- The owner presses this from below to switch a small flying toy on or off.
- Above it, on the same axis, is a switch whose plunger ends at z 31.5 (heights from the floor). It moves 0.25 mm at 1.6 N and must never be held down at rest.
- Around it is a hole in the belly cover, 6.45 mm across at its lower mouth, z 20.5, and 6.3 mm at the cover's inner floor, z 24. The rim of the mouth is about 0.8 mm wide at the sides and toward the nose and wider at its corners, about 25 mm² in all. Toward the tail only 0.35 mm of it is left beside the wall of the battery's well, which hangs down to z 13.7.
- It must not fall out of the closed craft, even when shaken.
- A hard push must not crush the switch.
- Stacked tolerances between cover and switch: up to about 0.5 mm.
- 100,000 a year, dropped into the cover by hand.

The switch sits 11 mm above the mouth of the hole, so the button is a 6 mm cap with a slender stem. It is one ABS injection moulding.

The stem ends at z 31.0, which leaves 0.5 mm of idle travel. That takes up the tolerances, so the switch isn't held down at rest. With the switch's own 0.25 mm the full stroke is 0.75 mm.

The cap stands 0.9 mm below the mouth of the hole. At full stroke 0.15 mm still protrudes, or 0.65 mm where the tolerances have used up the idle travel. A soft fingertip meets the rim of the hole too, but the rim has no more area than the cap's face, about 25 mm² each, so it takes half of a hard push at best. The rest goes up the stem into the switch, and so does the whole push of anything narrower than the hole. The button as drawn therefore doesn't keep a hard push off the switch. Before it is made, a switch must be chosen whose data sheet allows the whole push at the end of its travel, say 30 N.

A flange 7.8 mm across rests on the cover's inner floor and can't pass the 6.3 mm hole. The cap is hollow round the stem with walls of about 0.9 mm, so its sides don't sink. The solid stem is 2.3 mm thick at its root and can leave a slight dimple in the middle of the pressed face, which does no harm. The cap tapers downward and the stem upward, so the tool can part at the flange. The part is round, so it can go in at any angle.

The part in FreeCAD (millimetres):

```python
"""Button."""

import FreeCAD as App
import Part
from FreeCAD import Vector

WALL = 0.9
BOARD_Z = 34
SWITCH_H = 2.5
BUTTON_D = 6
BUTTON_Z = 19.6
BUTTON_GAP = 0.5
FLOOR_TOP = 24

radius, tip = BUTTON_D / 2, BOARD_Z - SWITCH_H - BUTTON_GAP
points = [(0, BUTTON_Z), (radius - 0.5, BUTTON_Z), (radius - 0.1, BUTTON_Z + 0.4), (radius, FLOOR_TOP), (radius + 0.9, FLOOR_TOP), (radius + 0.9, FLOOR_TOP + WALL),
          (radius - WALL, FLOOR_TOP + WALL), (radius - WALL - 0.1, BUTTON_Z + 1), (1.15, BUTTON_Z + 1), (1, tip), (0, tip)]
profile = Part.makePolygon([Vector(x, 0, z) for x, z in points + points[:1]])
button = Part.Face(profile).revolve(Vector(0, 0, 0), Vector(0, 0, 1), 360)

result = button
Part.show(result)
```
